Cables rise through the middle of a robot's slewing joint, and this part keeps them apart from the gear grease and from a hollow input shaft that spins round them. Heights are from the reducer's fixed output face, upwards. The part is fastened to that face from below, by four M4 threads on a 54 mm circle round a 44 mm bore; the base leaves a 70 mm hole for it there. The spinning shaft's bore is also 44. A 42 mm lip seal in the turret runs on the part at 115.5 to 116.5, turning ±165° at up to 163° a second. A plastic liner turns with the turret: its collar begins at 121, and its sleeve, 35.6 mm outside and 32 inside, hangs down into the part to 100. The cable bundle is about 22 mm thick and its plugs have to be drawn through, so the bore should be as wide as possible. Yearly need: 400.

The seal fixes the outside at 42 mm, which leaves 1 mm all round inside the spinning shaft. I bore it to 37 mm, so the wall is 2.5 mm and the liner's sleeve turns inside with 0.7 mm all round. The cables get 37 mm, but only 32 through that sleeve. A lip seal needs a smooth, round running surface, and at speed a hard one too. Here the lip rubs at no more than 0.06 m/s (21 mm × 163° a second), so plain C45 steel will do, though at about 200 HB it is soft. The tube is turned, polished over its top 7 mm to Ra 0.2 to 0.8 with no spiral marks, and then blackened.

At the bottom a flange of 64 × 4 mm takes the four M4 screws and passes the base's 70 mm hole. Flange sealant between it and the reducer's face keeps the grease in. Above it a 5 mm long spigot, 0.04 mm under the reducer's 44 mm bore, centres the tube, which matters because the seal sits almost 116 mm higher up. The tube is 124 mm long and ends 120 mm above the face: 3.5 mm past the seal's lip and 1 mm short of the collar. A plain chamfer on its top edge is too small to lead it into the seal: 0.5 mm leaves the end 41 mm across, and the free lip is narrower than that, so it can catch and fold as the turret comes down. So the top 3 mm taper to 38.5 mm, at about 30°. The taper starts with a 1 mm radius, just above the lip, which still runs on the full 42 mm. The chamfer in the bore there is only 0.2 mm, which leaves the rim 0.55 mm wide. The screw holes are drilled on the mill.

CAD program (build123d, mm):

```python
"""J1 cable tube. Its z = 0 is the flange's underside, 4 mm below the reducer's output face."""

import math
from functools import cache
from typing import NamedTuple
from build123d import *

PITCH = {3: 0.5, 4: 0.7, 5: 0.8, 6: 1, 8: 1.25, 10: 1.5, 16: 2}
CLEARANCE = {3: 3.4, 4: 4.5, 5: 5.5, 6: 6.6, 8: 9, 10: 11}
CAP_HEAD = {3: (5.5, 2.5), 4: (7, 3), 5: (8.5, 4), 6: (10, 5), 8: (13, 6), 10: (16, 8), 16: (24, 14)}  # ISO 4762: head, key
BUTTON_HEAD = {3: (5.7, 2), 4: (7.6, 2.5), 5: (9.5, 3), 6: (10.5, 4), 8: (14, 5)}  # ISO 7380: head, key
STOCK = 2.5  # on cast faces that are machined
LEAD = 0.5  # lead-in chamfer of seats and spigots
PLAY = 0.04
CUT = Mode.SUBTRACT


def up(z, x=0, y=0):
    return Plane((x, y, z), (1, 0, 0), (0, 0, 1))


def down(z, x=0, y=0):
    return Plane((x, y, z), (1, 0, 0), (0, 0, -1))


def flipped(at, z=0):
    return Plane(at.origin + at.z_dir * z, at.x_dir, -at.z_dir)


def polar(r, angle):
    return r * math.cos(math.radians(angle)), r * math.sin(math.radians(angle))


def circle_of(pcd, count, first=0):
    return [polar(pcd / 2, first + 360 * k / count) for k in range(count)]


def hexagon(flats):
    return circle_of(flats / math.cos(math.pi / 6), 6)


def outline(points, at=Plane.XY):
    """A sketch through corners (x, y) or (x, y, radius)."""
    with BuildSketch(at) as sketch:
        ring = list(points)
        if sum(a[0] * b[1] - b[0] * a[1] for a, b in zip(ring, ring[1:] + ring[:1])) < 0:
            ring.reverse()
        with BuildLine():
            turns = []
            for before, here, after in zip(ring[-1:] + ring[:-1], ring, ring[1:] + ring[:1]):
                p, r = Vector(here[:2]), sum(here[2:])
                a, b = (Vector(before[:2]) - p).normalized(), (Vector(after[:2]) - p).normalized()
                half = math.radians(a.get_angle(b)) / 2
                turns.append((p + a * r / math.tan(half), p + (a + b).normalized() * (r / math.sin(half) - r), p + b * r / math.tan(half)) if r else (p,))
            edges = []
            for turn, following in zip(turns, turns[1:] + turns[:1]):
                edges += [Edge.make_three_point_arc(*turn)] if len(turn) == 3 else []
                edges += [Edge.make_line(turn[-1], following[0])] if (turn[-1] - following[0]).length > 1e-6 else []
            add(edges)
        make_face()
    return sketch.sketch


def turned(profile, at=Plane.XY, mode=Mode.ADD):
    """Revolves a profile of (radius, z) about the plane's normal."""
    revolve(outline(profile, Plane(at.origin, at.x_dir, -at.y_dir)), Axis(at.origin, at.z_dir), mode=mode)


def prism(points, z0, z1, at=Plane.XY, mode=Mode.ADD):
    extrude(outline(points, at.offset(z0)), z1 - z0, dir=at.z_dir, mode=mode)


def rods(spots, d, z0, z1, at=Plane.XY, mode=Mode.ADD):
    with Locations(*[at.location * Pos(x, y, (z0 + z1) / 2) for x, y in spots]):
        Cylinder(d / 2, abs(z1 - z0), mode=mode)


class Holes(NamedTuple):
    """Holes drilled down from the plane; tapped to the depth thread, or reamed."""
    name: str
    at: Plane
    spots: list
    d: float
    depth: float
    thread: float = 0
    reamed: bool = False
    point: float = 140

    @property
    def drill(self):
        return {8: 6.8}.get(self.d, self.d - PITCH[self.d]) if self.thread else self.d

    def cut(self):
        r, core = self.d / 2, self.drill / 2
        step = [(r, -self.thread), (core, -self.thread)] if self.thread else []
        with BuildPart() as hole:
            turned([(0, 0.5), (r, 0.5), *step, (core, -self.depth), (0, -self.depth - core / math.tan(math.radians(self.point / 2)))])
        with Locations(*[self.at.location * Pos(x, y) for x, y in self.spots]):
            add(hole.part, mode=CUT)


class Sinks(NamedTuple):
    """Flat-bottomed counterbores: their floor is the plane."""
    name: str
    at: Plane
    spots: list
    d: float
    height: float

    def cut(self):
        rods(self.spots, self.d, 0, self.height, self.at, CUT)


class Screws(NamedTuple):
    """A group of screws: their heads bear on the plane, and they pass grip before their thread."""
    name: str
    at: Plane
    spots: list
    m: int
    length: float
    grip: float
    standard: str = "ISO4762"

    def seen_from(self, frame):
        return self._replace(at=Plane(frame.inverse() * self.at.location))

    def clear(self, depth=None):
        return Holes(self.name, self.at, self.spots, CLEARANCE[self.m], (depth or self.grip) + 0.5)

    def clear_from_behind(self):
        return Holes(self.name, flipped(self.at, -self.grip), [(x, -y) for x, y in self.spots], CLEARANCE[self.m], self.grip + STOCK)

    def tapped(self, through=0):
        thread = math.ceil(max(self.length - self.grip, through) + 2 * PITCH[self.m])
        return Holes(self.name, self.seat, self.spots, self.m, thread + math.ceil(2 * PITCH[self.m]), thread)

    def sunk(self, height, d=None):
        return Sinks(self.name, self.at, self.spots, d or CAP_HEAD[self.m][0] + 1, height)

    @property
    def seat(self):
        return self.at.offset(-self.grip)

    def drill(self, d, z0, z1):
        rods(self.spots, d, -z1, -z0, self.at, CUT)

    def thread_holes(self):
        """The plain tapped holes of a bought unit."""
        self.drill(self.m, self.grip, self.length + 2 * PITCH[self.m])

    def threads(self):
        point = lambda x, y, z: list(self.at.from_local_coords((x, y, -z)))
        return [{"male": False, "d": self.m, "pitch": PITCH[self.m], "from": point(x, y, self.grip), "to": point(x, y, self.length + 2 * PITCH[self.m])} for x, y in self.spots]

    def placed(self, frame=Location()):
        return [frame * self.at.location * Pos(x, y) * make_screw(self.standard, self.m, self.length) for x, y in self.spots]

    @property
    def copies(self):
        return [f"{self.name}-{k + 1}" for k in range(len(self.spots))]


def machine(cuts):
    for feature in cuts:
        feature.cut()


class Turned(NamedTuple):
    """Steps of (diameter, z where it ends) from z = 0, outside and inside; every outer corner has a lead-in chamfer."""
    outside: list
    inside: list
    cuts: list = []

    @staticmethod
    def side(steps, way):
        points, start = [], 0
        for k, (d, end) in enumerate(steps):
            for z, along, n in ((start, 1, k - 1), (end, -1, k + 1)):
                stands = not 0 <= n < len(steps) or way * (d - steps[n][0]) > 3 * LEAD
                c = min(LEAD, round((end - start) / 4, 1))
                points += [(d / 2 - way * c, z), (d / 2, z + along * c)][::along] if stands and d and c > 0.2 else [(d / 2, z)]
            start = end
        return points

    def build(self):
        with BuildPart() as piece:
            turned(self.side(self.outside, 1) + self.side(self.inside, -1)[::-1])
            machine(self.cuts)
        return piece.part


class Cycloidal(NamedTuple):
    """RV reducer: the carrier's face on z = 0, the motor toward +z."""
    hub: float
    body: float
    flange: float
    flange_from: float
    flange_to: float
    length: float
    bore: float
    case_pcd: float
    case_m: int
    cranks: list
    crank: float
    spur: float
    spur_z: float
    posts: list
    post: float
    lead: float = 0  # the case's spigot stands so far beyond the carrier
    drain: list = []  # grease ways through the carrier's face


RV_J1 = Cycloidal(140, 166, 200, 25, 55, 62, 44, 184, 8, circle_of(96, 3, 60), 16, 39, 63, circle_of(92, 3), 30, 5, [(14, 59)])
J1_FACE = 135
J1_TUBE_D, J1_TUBE_BORE, J1_TUBE_LENGTH = 42, 37, 124
J1_TUBE_TAPER, J1_TUBE_RIM = (38.5, 3, 1), 0.2  # leads the top end into the seal: end diameter, length, radius at its start; chamfer in the bore there
J1_TUBE_SCREWS = Screws("J1 tube screw", down(J1_FACE - 4), circle_of(54, 4, 45), 4, 12, 4)
J1_TUBE_PLACE = up(J1_FACE - 4).location
J1_TUBE = Turned([(64, 4), (RV_J1.bore - PLAY, 9), (J1_TUBE_D, J1_TUBE_LENGTH)], [(J1_TUBE_BORE, J1_TUBE_LENGTH)], [J1_TUBE_SCREWS.seen_from(J1_TUBE_PLACE).clear()])


@cache
def make_screw(standard, m, length):
    head, key = (CAP_HEAD if standard == "ISO4762" else BUTTON_HEAD)[m]
    tip, high = min(0.12 * m, 0.6), m if standard == "ISO4762" else 0.55 * m
    crown = [(head / 2, 0.9 * m), (head / 2 - 0.09 * m, m)] if standard == "ISO4762" else [(head / 2, 0.15 * high), (0.45 * head, 0.45 * high), (0.62 * key, high)]
    with BuildPart() as screw:
        turned([(0, -length), (m / 2 - tip, -length), (m / 2, tip - length), (m / 2, 0), (head / 2, 0), *crown, (0, high)])
        prism(hexagon(key), 0.45 * high, high, mode=CUT)
    return screw.part


def make_j1_cable_tube():
    """The taper and the small chamfer take the place of the plain chamfers at the top end."""
    end, length, r = J1_TUBE_TAPER
    top = [(J1_TUBE_D / 2, J1_TUBE_LENGTH - length, r), (end / 2, J1_TUBE_LENGTH), (J1_TUBE_BORE / 2 + J1_TUBE_RIM, J1_TUBE_LENGTH), (J1_TUBE_BORE / 2, J1_TUBE_LENGTH - J1_TUBE_RIM)]
    with BuildPart() as piece:
        turned(J1_TUBE.side(J1_TUBE.outside, 1)[:-2] + top + J1_TUBE.side(J1_TUBE.inside, -1)[:-2][::-1])
        machine(J1_TUBE.cuts)
    return piece.part


result = make_j1_cable_tube()
```
